- Case of a small robot joint: lines up gears, motor and electronics, and bolts to the limb.
- Datum: front face and axis. Angles run anticlockwise seen from the rear, from one socket; "x4" repeats every 90°.
- Limb, on a 55 mm circle: M3 screws from the front at 45° x4, 4 mm dowels at 54.5° x4, long M3 bolts from behind at 35.5° x4.
- Output disc in front: 39 mm.
- Gear rings: 46.46 mm across, 1.4 to 23.9 mm deep. Lugs at 57° x4, 5.2 mm wide, to 26 mm radius, from 17.1 mm, bring 27 N m.
- Motor carrier: 46.46 mm; its ears rest at 36.4 mm, with M2 screws at 25.3 mm radius, 45.6° x4.
- Sockets: 13.6 mm wide, 40.6 to 45.8 mm, at 0° and 180°. Plug retainers: M1.6 screws 11 mm to either side of each socket's middle, at 41.5 mm.
- Cover: at 46 mm, with radial M1.6 screws at 45° x4, 43.8 mm. Its one key, at 90°, is the tip of a round of 2.4 mm radius centred 21.5 mm from the axis; it reaches 23.9 mm radius and goes 1 mm deep.
- Limb shell: 55 mm square. Dry rooms. 3,000 a year.

The outline is the same over the whole 46 mm, so I saw it from a 6061-T6 extrusion, then bore, mill and anodise it. Corners on a 60 mm circle make room for the limb's holes on 55 mm, with 0.5 mm left outside the dowel holes. The sides stay at 50 mm, which leaves 1.75 mm around a 46.5 mm bore.

Gears, motor and board enter from the rear. A 1.4 mm front lip with a 39.7 mm opening stops the gear rings and clears the output disc. Four keyways take the lugs. They start 16.8 mm deep, well behind the blind limb holes, so the two can share the corners. At 36.36 mm the keyways widen into pockets whose ledges carry the motor carrier's screws. Cones in the ledges lead the lugs in. The socket windows are open to the rear, so the board drops in with its sockets already soldered.

The part in CadQuery (millimetres):

```python
"""Housing."""

from math import acos, cos, degrees, hypot, radians, sin, tan
import cadquery as cq

PITCH = {1.6: 0.35, 2: 0.4, 3: 0.5}  # ISO metric coarse
DRILL_POINT = 118
LEAD_IN = 0.3
REAM_STOCK, REAM_SHORT = 0.2, 0.5  # a reamed hole is drilled so much narrower and deeper
WIDTH = 50
HOUSING_L = 46
CORNER_D = 60
HOLLOW_R, HOLLOW_ANGLE, BLEND_R = 40, 8, 2
OPENING_D, CONE_D, CONE_DEPTH = 39.7, 42, 0.5
BOLT_CIRCLE, DIAGONAL, FLANK_ANGLE = 55, 45, 9.5
MOUNT_M, MOUNT_THREAD, MOUNT_DRILL = 3, 7, 8.5
BOLT_D = 3.4  # ISO 273 clearance for M3
DOWEL_D = 4  # for ISO 8734 dowels
HOUSING_DOWEL_DEPTH = 7
WINDOW_W, WINDOW_AT = 16, 40.4
RETAINER_M, RETAINER_PITCH, RETAINER_AT = 1.6, 22, 41.5
COVER_SCREW_M, COVER_SCREW_AT, COVER_SINK_D = 1.6, 43.8, 3.7
COVER_SCREW_L = 6
SMALL_CLEARANCE = {1.6: 1.8, 2: 2.2, 3: 3.2}  # ISO 273, medium for M1.6, fine for M2 and M3
OUTPUT_FACE, INPUT_FACE = 8, 3
WASHER_T = 0.2
END_PLAY = 0.05
SUN_WASHER_T = 0.5
SUN_WASHER_SUNK = 0.3
MAIN_W = 5
LIP_T, RELIEF, MAIN_SETBACK = 1.4, 0.3, 0.1
CAGE_PLATE_T = 2.5
POST_H = OUTPUT_FACE + 2 * (WASHER_T + END_PLAY)
CARRIER_T = 2.8
LUG_ROOT_R = 1.1
RING_LUG_T = 3
THRUST_PLATE_T, NIP = 0.3, 0.04  # the partition is the motor carrier; a thrust plate between it and the gear rings is picked so that its ears stand NIP off their ledges until they are screwed down
BORE_D = 46.5
EAR_ANGLE, EAR_R, EAR_SPAN, POCKET_R, EAR_ROOT_R = 57, 24.8, 5, 2.6, 1.6
KEYWAY_MOUTH_D, KEYWAY_MOUTH = 5, (24.4, -0.6)  # a cone in each ledge, out from the axis and across, that leads the lugs in
EAR_T = 3
LEDGE_RELIEF_D, LEDGE_RELIEF_W = 47.2, 0.8  # a groove along the edge of the ledges, for the radius under the partition's ears
EAR_SCREW_M = 2
EAR_THREAD = 3.8
EAR_DRILL = 4.6
PARTITION_T = 1.2
STACK = 8
END_TURN = 1.3
END_TURN_GAP = 0.6
WEB_T = 0.9
WEB_GAP = 0.4
ENCODER_T = 0.9
ENCODER_GAP = 0.6
COVER_KEY_ANGLE = 90
COVER_KEY_AT = 21.5
NOTCH_DEPTH = 1.3
RING_AT = LIP_T
FRONT_MAIN_AT = RING_AT + MAIN_SETBACK
CAGE_AT = FRONT_MAIN_AT + MAIN_W
REAR_MAIN_AT = CAGE_AT + POST_H
CAGE_PLATE_END = REAR_MAIN_AT + CAGE_PLATE_T
SUN_WASHER_AT = CAGE_PLATE_END - SUN_WASHER_SUNK
CARRIER_AT = SUN_WASHER_AT + SUN_WASHER_T + 2 * END_PLAY
INPUT_RING_AT = REAR_MAIN_AT + MAIN_W + MAIN_SETBACK
INPUT_PLANET_AT = CARRIER_AT + CARRIER_T + WASHER_T + END_PLAY
THRUST_PLATE_AT = INPUT_PLANET_AT + INPUT_FACE + END_PLAY
PARTITION_AT = THRUST_PLATE_AT + THRUST_PLATE_T
STACK_AT = PARTITION_AT + PARTITION_T + END_TURN_GAP + END_TURN
WEB_AT = STACK_AT + STACK + END_TURN + WEB_GAP
BELL_END = WEB_AT + WEB_T
BOARD_AT = BELL_END + ENCODER_GAP + ENCODER_T
LEDGE_AT = BOARD_AT - EAR_T - NIP
LEDGE_RELIEF_AT = LEDGE_AT - LEDGE_RELIEF_W / 2
KEYWAY_AT = INPUT_RING_AT - RING_LUG_T - RELIEF


def polar(r, angle):
    return r * cos(radians(angle)), r * sin(radians(angle))


def around(circle, count, start=0):
    """The points of a hole circle."""
    return [polar(circle / 2, start + k * 360 / count) for k in range(count)]


def turned(outline):
    """A turned piece, from the (diameter, z) corners of its section."""
    return (
        cq.Workplane("XZ")
        .polyline([(d / 2, z) for d, z in outline])
        .close()
        .revolve(360, (0, 0, 0), (0, 1, 0))
    )


def point_length(d):
    return d / 2 / tan(radians(DRILL_POINT / 2))


def bored(d, depth, lead_in):
    """A flat-bottomed hole with a lead-in, down from the origin."""
    return turned([(0, 0), (0, -depth), (d, -depth), (d, -lead_in), (d + 2 * lead_in, 0)])


def reamed(d, depth):
    """A blind reamed hole and the flat-bottomed drilling under it, down from the origin."""
    drill = round(d - REAM_STOCK, 1)
    return turned([(0, 0), (0, -depth - REAM_SHORT), (drill, -depth - REAM_SHORT), (drill, -depth), (d, -depth), (d, 0)])


def tapped(m, thread, drill):
    """A blind thread, its core hole and the drill's point, down from the origin."""
    core = m - PITCH[m]
    return turned([(0, 0), (0, -drill - point_length(core)), (core, -drill), (core, -thread), (m, -thread), (m, 0)])


def facing(tool):
    """A hole turned over, to enter a forward-looking face."""
    return tool.rotate((0, 0, 0), (1, 0, 0), 180)


def placed(tool, points, z=0):
    """Copies of a hole at each of the points."""
    shape = tool.val()
    return cq.Workplane("XY", origin=(0, 0, z)).pushPoints(points).eachpoint(lambda loc: shape.moved(loc), True)


def on_circle(edge, d):
    return abs(hypot(edge.Center().x, edge.Center().y) - d / 2) < 1e-4


def in_corner(out, across, angle=EAR_ANGLE):
    """A spot in a corner pocket, out from the axis along its keyway, and across it."""
    c, s = polar(1, angle)
    return out * c - across * s, out * s + across * c


EAR_ANGLES = [EAR_ANGLE + 90 * k for k in range(4)]
NARROW_EARS = {angle: [0] for angle in EAR_ANGLES}
WIDE_EARS = {angle: [0, -EAR_SPAN] for angle in EAR_ANGLES}
CORNER_ANGLES = [DIAGONAL + 90 * k for k in range(4)]
MOUNT_SPOTS = around(BOLT_CIRCLE, 4, DIAGONAL)
BOLT_SPOTS = around(BOLT_CIRCLE, 4, DIAGONAL - FLANK_ANGLE)
DOWEL_SPOTS = around(BOLT_CIRCLE, 4, DIAGONAL + FLANK_ANGLE)
EAR_SCREW_SPOTS = [in_corner(EAR_R, -EAR_SPAN, angle) for angle in EAR_ANGLES]
KEYWAY_MOUTH_SPOTS = [in_corner(*KEYWAY_MOUTH, angle) for angle in EAR_ANGLES]


def housing_blank():
    """A swell on each side, a hollow on either hand of it, and round corners."""
    swell, corner = WIDTH / 2, CORNER_D / 2
    centre = swell + HOLLOW_R
    run_out = HOLLOW_ANGLE + degrees(acos((centre ** 2 + corner ** 2 - HOLLOW_R ** 2) / (2 * centre * corner)))
    section = cq.Workplane("XY").moveTo(*polar(corner, -run_out))
    for side in range(0, 360, 90):
        section = (
            section.radiusArc(polar(swell, side - HOLLOW_ANGLE), HOLLOW_R)
            .threePointArc(polar(swell, side), polar(swell, side + HOLLOW_ANGLE))
            .radiusArc(polar(corner, side + run_out), HOLLOW_R)
            .threePointArc(polar(corner, side + 45), polar(corner, side + 90 - run_out))
        )
    return (
        section.close()
        .extrude(HOUSING_L)
        .edges("|Z")
        .filter(lambda e: on_circle(e, CORNER_D))
        .fillet(BLEND_R)
    )


def eared(d, ears, r, root_r, reach=EAR_R):
    """A round with ears of corner radius r; each has its angle, and takes in one or two spots across it."""
    body = cq.Workplane("XY").circle(d / 2).extrude(HOUSING_L)
    length = reach - d / 4 + 2 * r
    for angle, spots in ears.items():
        ear = cq.Workplane("XY", origin=((reach + d / 4) / 2, sum(spots) / len(spots), 0))
        if len(spots) > 1:
            ear = ear.rect(length, max(spots) - min(spots) + 2 * r).extrude(HOUSING_L).edges("|Z").fillet(r)
        else:
            ear = ear.slot2D(length, 2 * r).extrude(HOUSING_L)
        body = body.union(ear.rotate((0, 0, 0), (0, 0, 1), angle))
    return (
        body.edges("|Z")
        .filter(lambda e: on_circle(e, d) and abs(e.Center().y) > 1e-4)
        .fillet(root_r)
    )


def cover_key(d, r):
    """A round with the one tongue that lets the cover on only the right way round."""
    return eared(d, {COVER_KEY_ANGLE: [0]}, r, EAR_ROOT_R, COVER_KEY_AT)


def corner_pockets():
    return eared(BORE_D, WIDE_EARS, POCKET_R, EAR_ROOT_R)


def keyways():
    return eared(BORE_D, NARROW_EARS, POCKET_R, LUG_ROOT_R)


HOUSING_BORE = [(CONE_D, 0), (OPENING_D, CONE_DEPTH), (OPENING_D, LIP_T), (BORE_D, LIP_T), (BORE_D, HOUSING_L)]

housing = housing_blank().cut(turned([(0, 0), *HOUSING_BORE, (0, HOUSING_L)]))
housing = housing.cut(
    cq.Workplane("XY", origin=(0, 0, LEDGE_RELIEF_AT)).circle(LEDGE_RELIEF_D / 2).extrude(LEDGE_RELIEF_W)
)

# keyways for both rings, pockets for the ears of partition, board and cover
housing = housing.cut(keyways().translate((0, 0, KEYWAY_AT)))
housing = housing.cut(corner_pockets().translate((0, 0, LEDGE_AT)))
rim = housing.faces(">Z").val().innerWires()[0].Edges()
housing = housing.newObject(rim).chamfer(LEAD_IN)
keyway_mouth = turned([(0, 0), (0, -KEYWAY_MOUTH_D / 2), (KEYWAY_MOUTH_D, 0)])
housing = housing.cut(placed(keyway_mouth, KEYWAY_MOUTH_SPOTS, LEDGE_AT))
housing = housing.cut(placed(tapped(EAR_SCREW_M, EAR_THREAD, EAR_DRILL), EAR_SCREW_SPOTS, LEDGE_AT))

# notch for the cover's key
housing = housing.cut(cover_key(BORE_D, POCKET_R).translate((0, 0, HOUSING_L - NOTCH_DEPTH)))

# three mounting holes in each corner
housing = housing.cut(placed(facing(tapped(MOUNT_M, MOUNT_THREAD, MOUNT_DRILL)), MOUNT_SPOTS))
housing = housing.cut(placed(facing(reamed(DOWEL_D, HOUSING_DOWEL_DEPTH)), DOWEL_SPOTS))
housing = housing.cut(cq.Workplane("XY").pushPoints(BOLT_SPOTS).circle(BOLT_D / 2).extrude(HOUSING_L))

# socket windows, with a thread for a plug retainer beyond each end
housing = housing.cut(
    cq.Workplane("XY", origin=(0, 0, WINDOW_AT)).rect(CORNER_D, WINDOW_W).extrude(HOUSING_L)
)
housing = housing.cut(
    cq.Workplane("YZ")
    .center(0, RETAINER_AT)
    .rarray(RETAINER_PITCH, 1, 2, 1)
    .circle(RETAINER_M / 2)
    .extrude(CORNER_D, both=True)
)

# countersunk holes for the cover screws
cover_screw = (
    bored(SMALL_CLEARANCE[COVER_SCREW_M], COVER_SCREW_L, (COVER_SINK_D - SMALL_CLEARANCE[COVER_SCREW_M]) / 2)
    .rotate((0, 0, 0), (0, 1, 0), 90)
    .translate((CORNER_D / 2, 0, COVER_SCREW_AT))
)
for angle in CORNER_ANGLES:
    housing = housing.cut(cover_screw.rotate((0, 0, 0), (0, 0, 1), angle))

result = housing
```
